A small rover's hull is a folded tub, open at its rear end. This part closes that end against dust and carries two electrical panel parts. Datum: x outward from the hull's middle, y to the left when looking outward, z up from the ground.

- The tub's side walls are 324 mm apart inside. Their ends follow the corners (x, z) 250, 90; 275, 115; 275, 205; 222, 250, each rounded to 7 mm.
- The tub's floor underside is at z 90 and ends at x 215. Its lid flanges have their top at z 250 and end at x 190.
- Where floor and flanges end, each side wall has a bend relief, a slot 3 mm wide and 9 mm high: from x 215 to 218 up from z 90, and from x 190 to 193 down from z 250.
- The lid's foam lies on z 250 from x 190 to 215. Two M4 lid screws come down at x 201, y ±70, with no access for a spanner.
- Battery switch and charging socket: M22 x 1.5 bodies, nuts 27 mm across flats, at z 160, y 100 and y 55.
- All joints to the tub must be permanent and dust-tight.
- Five a year.

The end has a floor, three outer faces and a lid flange, and every joint in it could leak. One folded sheet gives all five, so only the outline has to be welded to the tub, and with it the four bend reliefs. Left open, each would be a hole of 3 x 7 mm beside the panel's floor or top flange.

I use 5052-H32, 2 mm thick, because it bends and welds well. It is laser-cut and folded four times. An inside radius of 5 mm plus the sheet gives the 7 mm outer corners of the walls. The panel is 324 mm wide and fits between them, with its ends against the tub's floor and flanges.

The top flange runs from x 190 to the last bend, so the foam lies on flat metal once the welds to the tub's flanges are ground flush on top. Two 5.4 mm holes there take self-clinching M4 nuts, which need no spanner.

Switch and socket sit in 22.4 mm holes at mid-height of the upright face. Their nuts, about 31 mm over the corners, stay 14 mm apart. The cut edges that a hand can meet are broken by 0.3 mm.

CAD program (CadQuery, mm):

```python
"""Tail panel."""

import cadquery as cq

THICK, THIN = 3, 2  # the sheet gauges
EDGE_BREAK, SMALL_HOLE = 0.3, 18  # on the cut edges of sheet that is too large for the tumbler; smaller holes lie under heads, nuts and grommets
CLINCH = {4: (7.9, 2, 5.4), 5: (8.7, 2, 6.4), 6: (11, 4, 8.7)}  # body, height, shank
HULL_L, HULL_W, HULL_FLOOR, HULL_TOP = 550, 330, 90, 250
TUB_FLOOR_X = 215
TUB_FLANGE_X = 190
END_SECTION = [(TUB_FLOOR_X, HULL_FLOOR), (250, HULL_FLOOR), (HULL_L / 2, 115), (HULL_L / 2, 205), (222, HULL_TOP), (TUB_FLANGE_X, HULL_TOP)]
END_BEND_R = 5
LID_END_HOLES = [(201, y) for y in (-70, 70)]
NOSE_Z = 160
PANEL_D = 22
SWITCH_Y = -100
CHARGE_Y = -55


def inner_line(line, t):
    """The other face of a folded sheet: line is one face, and the metal lies to its left."""
    points = [cq.Vector(*p) for p in line]
    ways = [(b - a).normalized() for a, b in zip(points, points[1:])]
    far = []
    for point, before, after in zip(points, ways[:1] + ways, ways + ways[-1:]):
        middle = (before + after) * (1 / (1 + before.dot(after)))
        far.append((point.x - t * middle.y, point.y + t * middle.x))
    return far


def cut_edges(part, t):
    """The square edges round a sheet piece's faces, but for those of screw holes."""
    sides = part.faces("<Y or >Y").edges().filter(lambda e: abs(e.Length() - t) > 0.05)
    ends = part.edges("|Y").filter(lambda e: e.Center().x < TUB_FLOOR_X + 1)
    holes = part.edges("%CIRCLE").filter(lambda e: e.radius() > SMALL_HOLE / 2)
    return part.newObject(sides.vals() + ends.vals() + holes.vals())


def end_panel():
    near, far = END_SECTION, inner_line(END_SECTION, THIN)
    panel = cq.Workplane("XZ").polyline(near + far[::-1]).close().extrude(HULL_W / 2 - THICK, both=True)
    for corners, r in ((near, END_BEND_R + THIN), (far, END_BEND_R)):
        for x, z in corners[1:-1]:
            panel = panel.edges(cq.selectors.NearestToPointSelector((x, 0, z))).fillet(r)
    lid_holes = (
        cq.Workplane("XY", origin=(0, 0, HULL_TOP))
        .pushPoints(LID_END_HOLES)
        .circle(CLINCH[4][2] / 2)
        .extrude(-2 * THICK)
    )
    return panel.cut(lid_holes)


nose_holes = (
    cq.Workplane("YZ", origin=(HULL_L / 2, 0, NOSE_Z))
    .pushPoints([(-y, 0) for y in (SWITCH_Y, CHARGE_Y)])
    .circle(PANEL_D / 2 + 0.2)
    .extrude(-2 * THICK)
)
tail = end_panel().cut(nose_holes)

result = cut_edges(tail, THIN).chamfer(EDGE_BREAK)
```
